This is the outer cover of a cat toy, 200,000 a year, from which a toy mouse darts through six ports; it gets pawed, leaned on and dropped in its carton. Heights are from the floor, radii from the centre line, angles from the buttons. The mouse leaves through level sleeves of 38 mm bore, 87 mm up, at 30° and every 60° on, whose ends will be trimmed to the cover's inside. The base is a disc of 122.2 mm radius at 2 mm height, with six pillars at 110 mm radius and ±30, ±84 and ±138°; 2.9 mm thread-forming screws come up through their tops at 34 mm, inside recesses 7 mm wide and 1.5 mm deep. Two 8 mm button caps sit 15 mm up and 8 mm either side of 0°; their 11.5 mm flanges stop at 119.4 mm, and a glued strip of 32 by 12 by 0.5 mm, its back at 116.2 mm, keeps them in. Limits are 280 mm across and 150 mm high.

ABS, injection moulded: it takes a gloss and stands knocks better than polystyrene. The wall is 2.5 mm, and the cover is 250 mm across and 132 mm high, from 2 to 134 mm above the floor.

The skirt leans inward all the way up, which gives draft. It also puts each port's upper edge about 30 mm nearer the centre than its lower one, so core and cavity can meet in the opening. Only the two button holes, 8.4 mm wide, need a slide.

The ports are 39 mm, so their lower half stands 0.5 mm back from the sleeve's bore, and the outer lip is rounded to 1.3 mm.

Six bosses of 6.2 mm reach down to the pillars and nest in their recesses. At their lower ends they stand clear of the leaning wall, so 1.5 mm webs tie them to it; higher up they merge with it. Ribs of 1.2 mm beside the button holes give the flanges a flat stop on the curved wall, and two angles and a stop locate the strip.

The model, in FreeCAD:

```python
"""Dome."""

import math

import FreeCAD as App
import Part
from FreeCAD import Vector

RIB_DRAFT = 0.5
DOME_R, DOME_TOP, RIM_Z, DOME_WALL = 125, 134, 2, 2.5
SKIRT_LEAN, SKIRT_Z, CROWN_R = 8, 79, 70  # handles of the profile: up the skirt, and across the crown
PORT_D = 39
PORT_Z = 87
PORT_LIP = 1.3
PORT_ANGLES = range(30, 390, 60)
BIG_PILOT = 2.3
BIG_BOSS = 6.2
SOCKET_DEPTH = 1.5
RIB = 1.2
FOOT_R = 110
FOOT_ANGLES = [side * a for a in (30, 84, 138) for side in (1, -1)]
PILLAR_TOP = 34
BUTTON_D, BUTTON_Y, BUTTON_Z, BUTTON_PLAY = 8, 8, 15, 0.4
CAP_SEAT = 119.4
CAP_FLANGE_T = 1.2
CAP_TRAVEL = 1.5  # up to the retainer, so that the switch always clicks before the flange lands there
RETAINER_W = 32
RETAINER_H = 12
RETAINER_T = 0.5
RETAINER_X = CAP_SEAT - CAP_FLANGE_T - CAP_TRAVEL - RETAINER_T  # its back

X, Y, Z = Vector(1, 0, 0), Vector(0, 1, 0), Vector(0, 0, 1)


def peg(d, z0, z1, draft):
    """A round boss or hole, d across at z0, that narrows toward z1 by its draft."""
    height = z1 - z0
    return Part.makeCone(d / 2, d / 2 - height * math.tan(math.radians(draft)), height, Vector(0, 0, z0))


def pilot(d, z0, z1):
    """A cored hole for a thread-forming screw that enters at z0; it is d across where the screw bites."""
    return peg(d + 0.08, z0, z1, RIB_DRAFT)


def pad(points, z0, z1, draft=0.0):
    """A counterclockwise outline with square corners, raised from z0 to z1; it narrows on the way by its draft."""
    inset = abs(z1 - z0) * math.tan(math.radians(draft))
    count = len(points)
    along = [(points[(i + 1) % count] - points[i]).normalize() for i in range(count)]
    start = [p + Z * z0 for p in points]
    end = [points[i] - (along[i - 1] + along[i]).cross(Z) * inset + Z * z1 for i in range(count)]
    sides = [[start[i - 1], start[i], end[i], end[i - 1]] for i in range(count)]
    faces = [Part.Face(Part.makePolygon(loop + loop[:1])) for loop in [start, end] + sides]
    return Part.makeSolid(Part.makeShell(faces))


def rect(x, y, length, width, angle=0.0):
    """A rectangle about (x, y), turned about the origin by angle."""
    turn = App.Rotation(Z, angle)
    corners = [(-1, -1), (1, -1), (1, 1), (-1, 1)]
    return [turn.multVec(Vector(x + u * length / 2, y + v * width / 2, 0)) for u, v in corners]


def polar(r, angle):
    return Vector(r * math.cos(math.radians(angle)), r * math.sin(math.radians(angle)), 0)


def ring_of(r, angles):
    return [polar(r, a) for a in angles]


def dome_body(inset=0.0):
    """All that lies inside the dome's skin, less inset."""
    r, top = DOME_R - inset, DOME_TOP - inset
    skin = Part.BezierCurve()
    skin.setPoles([
        Vector(r, 0, RIM_Z),
        Vector(r - SKIRT_LEAN, 0, SKIRT_Z - 0.6 * inset),
        Vector(CROWN_R - 0.6 * inset, 0, top),
        Vector(0, 0, top),
    ])
    rest = Part.makePolygon([Vector(0, 0, top), Vector(0, 0, RIM_Z), Vector(r, 0, RIM_Z)])
    profile = Part.Face(Part.Wire([skin.toShape()] + rest.Edges))
    return profile.revolve(Vector(0, 0, 0), Z, 360)


def port_place(angle):
    """z runs outward along a port's axis, from the dome's centre line."""
    return App.Placement(Vector(0, 0, PORT_Z), App.Rotation(Z, angle) * App.Rotation(Y, 90) * App.Rotation(Z, 90))


def dome_fittings():
    """Screw bosses with their ties, the ribs that the buttons' flanges rest on, and the angles and stop for their retainer"""
    feet = ring_of(FOOT_R, FOOT_ANGLES)
    boss = peg(BIG_BOSS, PILLAR_TOP, PORT_Z - 20, -RIB_DRAFT)
    bosses = [boss.translated(p) for p in feet]
    ties = []
    for angle in FOOT_ANGLES:
        ties.append(pad(rect(FOOT_R + 5, 0, 7, 1.5, angle), PORT_Z - 25, PILLAR_TOP + SOCKET_DEPTH + 1, RIB_DRAFT))
    core = pilot(BIG_PILOT, PILLAR_TOP, PORT_Z - 15)
    fittings = bosses[0].multiFuse(bosses[1:] + ties).cut([core.translated(p) for p in feet])

    pads = []
    for y in (side * BUTTON_Y + way * (BUTTON_D / 2 + 1.1) for side in (1, -1) for way in (1, -1)):
        pads.append(pad(rect(CAP_SEAT + 2.5, y, 5, RIB), BUTTON_Z - 3, BUTTON_Z + 15))
    low, high = BUTTON_Z - RETAINER_H / 2, BUTTON_Z + RETAINER_H / 2
    corners = [(0, -1.8), (0, 0.5), (7, 0.5), (7, 1.5), (-1, 1.5), (-1, -1.8)]
    for side in (1, -1):
        points = [Vector(RETAINER_X + u - 0.1, side * (RETAINER_W / 2 + v), 0) for u, v in corners[::side]]
        pads.append(pad(points, low, low + 36, -RIB_DRAFT))
    pads.append(pad(rect(RETAINER_X + 3, 0, 6, 1), high, high + 20, -RIB_DRAFT))
    return fittings.multiFuse(pads)


port = Part.makeCylinder(PORT_D / 2, DOME_R - 50, Vector(0, 0, 50))
dome = dome_body().cut([port.transformed(port_place(angle).toMatrix()) for angle in PORT_ANGLES])
skin = max(dome.Faces, key=lambda face: face.Area)
lips = [e for e in skin.Edges if e.BoundBox.ZMin > PORT_Z - PORT_D and e.BoundBox.ZMax < DOME_TOP - 5]
dome = dome.makeFillet(PORT_LIP, lips)
dome = dome.cut(dome_body(DOME_WALL))
dome = dome.fuse(dome_fittings().common(dome_body(DOME_WALL - 1))).removeSplitter()

buttons = [
    Part.makeCylinder(
        (BUTTON_D + BUTTON_PLAY) / 2, DOME_R - CAP_SEAT + 1, Vector(CAP_SEAT - 1, side * BUTTON_Y, BUTTON_Z), X
    )
    for side in (1, -1)
]
result = dome.cut(buttons)
Part.show(result)
```
